Job: close a bench-top control box over the top and both sides. Wet gloves drip on it, acid mist hangs in the air, and mains terminals lie below. It lifts off upward for service.

Measure x from the middle, y back from the front face and z from mid-height.

The base has side laps with outer faces at x ±142.1, a top lap at z 83.5 and its back at y 200. Each side offers M4 threads at y/z 35/-74, 165/-74 and 189/65. The base's underside is at z -85.

The front panel is flat, 288 x 170 mm, with its back at y 1.5. Its two upper M5 screws, at x ±133.5, z 72.5, have nothing behind them but this part, so it must provide their threads. The screen's case behind the panel reaches x 120.3. A 3 x 3 mm sponge strip, stuck under the roof's front edge from x -141 to 141, seals it against the panel.

The cover needs its own protective earth: an M4 weld stud inside its left side, at y 110, z 40, takes the lead.

Base and cover are bent separately, so allow for scatter. We make 1,000 a year.

Drips decide the main shape: roof and sides are one sheet, so the roof itself has no seam. It is 1.5 mm DC01 steel, laser cut, bent and powder coated, 288 mm wide outside. That leaves 0.4 mm beside each side lap of the base.

The panel's upper screws need threads, so each front corner has an inward tab, 18 x 15 mm, with a 6.4 mm hole for an M5 clinch nut. It ends at x 126, clear of the screen's case.

The tabs complicate the bending. They are bent first, on the flat blank, and would then foul the punch for the long roof bends. So each of these bends stops at a corner relief that reaches 4.5 mm behind the panel, and the punch can be up to 194 mm long. This leaves an opening at each front corner, 3 x 4.5 mm seen from above and beyond the end of the sponge strip, and a 1.5 mm slot under each tab. Left open, they would let drips in above the mains terminals, so both are filled with neutral-cure silicone after coating. It is struck off flush at the front and cures before the cover is fitted, so the panel lies flat and the cover still lifts off. With that, I still prefer them to a welded tab.

The six side holes are 5.5 mm for M4, because their pattern lies across bends in both pieces.

The model leaves out the earth stud. It is welded on before coating and masked, because the coat keeps the side screws from earthing the cover reliably.

The model, in CadQuery:

```python
"""Hood. Roof and sides in one; a tab at each top corner takes a panel screw."""

import cadquery as cq

WIDTH = 288
HEIGHT = 170
SHEET = 1.5
DEPTH = 200
TAB_W = 18
TAB_H = 15
LAP = 18
LAP_HOLE = 11
RELIEF = 3 * SHEET
RELIEF_W = 1.5
PANEL_SCREWS = [(x, z) for z in (72.5, -72.5) for x in (-133.5, 133.5)]
HOOD_SCREWS = [(35, LAP_HOLE - HEIGHT / 2), (DEPTH - 35, LAP_HOLE - HEIGHT / 2), (DEPTH - LAP_HOLE, 65)]  # y and z in each side
WIDE = {4: 5.5, 5: 6.5}  # screw holes whose pattern lies across bends
CLINCH_HOLE = {4: 5.4, 5: 6.4}
X, Y, Z = cq.Vector(1, 0, 0), cq.Vector(0, 1, 0), cq.Vector(0, 0, 1)


def fold(corner, u, leg_u, v, leg_v, length, t):
    """Two legs of sheet along u and v from an outside corner, with a bend of inside radius t, centred on the corner."""
    return (
        cq.Workplane(cq.Plane(origin=corner, xDir=u, normal=u.cross(v)))
        .moveTo(2 * t, 0)
        .lineTo(leg_u, 0)
        .lineTo(leg_u, t)
        .lineTo(2 * t, t)
        .tangentArcPoint((t, 2 * t), relative=False)
        .lineTo(t, leg_v)
        .lineTo(0, leg_v)
        .lineTo(0, 2 * t)
        .tangentArcPoint((2 * t, 0), relative=False)
        .close()
        .extrude(length / 2, both=True)
    )


x, z = PANEL_SCREWS[1]
hood = fold((WIDTH / 2, (SHEET + DEPTH) / 2, HEIGHT / 2), -X, WIDTH / 2, -Z, HEIGHT, DEPTH - SHEET, SHEET)

side = cq.Workplane("YZ", origin=(WIDTH / 2, 0, 0))
hood = (
    hood
    .cut(side.moveTo(SHEET, z).rect(RELIEF + SHEET, TAB_H).extrude(-SHEET))
    .cut(side.moveTo(SHEET, z - (TAB_H + RELIEF_W) / 2).slot2D(2 * RELIEF, RELIEF_W).extrude(-SHEET))
    .cut(side.pushPoints(HOOD_SCREWS).circle(WIDE[4] / 2).extrude(-SHEET))
)

# corner relief: the roof's bend, and so its punch, ends behind the tab; silicone fills it and the slot under the tab after coating
hood = hood.cut(
    cq.Workplane(origin=(WIDTH / 2, SHEET, z + TAB_H / 2))
    .box(4 * SHEET * 1.0, 2 * RELIEF, TAB_H, centered=(True, True, False))
)

hood = hood.union(fold((WIDTH / 2, SHEET, z), -X, TAB_W, Y, LAP, TAB_H, SHEET))
hood = hood.cut(cq.Workplane("XZ").moveTo(x, z).circle(CLINCH_HOLE[5] / 2).extrude(-2 * SHEET))

result = hood.mirror("YZ", union=True)
```
